Under each fork of a pallet truck, two rollers sit in a small bogie that hinges on this pin.

- Datum: the fork's middle; all distances are to either side.
- Bogie plates: 47.4 to 56.9 out, 36 high, with 20 mm holes. 
- Rocker arms: 59.5 to 72.2 out, with plain bushes 20 in bore and 12 long, flush with their outer faces.
- Shim rings: 20 x 28 x 2, one on the pin between each plate and its arm; they leave the bogie 0.6 mm of play to either side.
- The fork's stiffeners begin 74.8 out, and the arms swing between them.
- The bogie turns up to 57° against the arms at every lift.
- Load: 6.6 kN upward from the bogie, half at each plate.
- Close to the floor: dust, and little chance to grease.
- 600 a year.

The arms leave only 2.6 mm to the stiffeners, too little for retaining rings outside them. The pin is therefore held from within: a 4 mm cross hole 52.2 out, in the middle of each bogie plate, takes a 4 x 30 spring pin. This stops it from walking sideways and from turning in the plates, so all movement happens in the bushes.

It is a length of hardened shafting, 144.4 long to end flush with the arms, faced, chamfered 0.8 mm, cross-drilled and ground to 19.96. The cross holes take a solid carbide drill, as the skin is too hard for high-speed steel. The hard surface suits dry plain bushes, which see 3.3 kN / (20 x 12) = 14 MPa.

Half the load acts 14 mm inside each bush's middle, which makes 46 N m. The cross hole runs in the direction of the load and takes away the outermost fibres. The nominal stress there is about 90 MPa, which leaves room for the hole's own stress peak.

The model, in CadQuery:

```python
"""Bogie pin. It lies along z, with the fork's middle at z = 0; x points up in the truck."""

import cadquery as cq

T10 = 9.53
T13 = 12.7
SIDES = (1, -1)  # right, left
ROLLER_W = 92
PIN_D = 20
PIN_PLAY = 0.04
PIN_CHAMFER = 0.8
BOGIE_X = ROLLER_W / 2 + 1.4
ROCKER_X = 59.5
LOCK_PIN, LOCK_PIN_X = (4, 30, 0.8), BOGIE_X + T10 / 2  # diameter, length and wall of the spring pin in the middle of each bogie plate

pin = (
    cq.Workplane("XY")
    .circle((PIN_D - PIN_PLAY) / 2)
    .extrude(ROCKER_X + T13, both=True)
    .faces("<Z or >Z")
    .edges()
    .chamfer(PIN_CHAMFER)
)

holes = (
    cq.Workplane("YZ")
    .pushPoints([(0, s * LOCK_PIN_X) for s in SIDES])
    .circle(LOCK_PIN[0] / 2)
    .extrude(PIN_D, both=True)
)

result = pin.cut(holes)
```
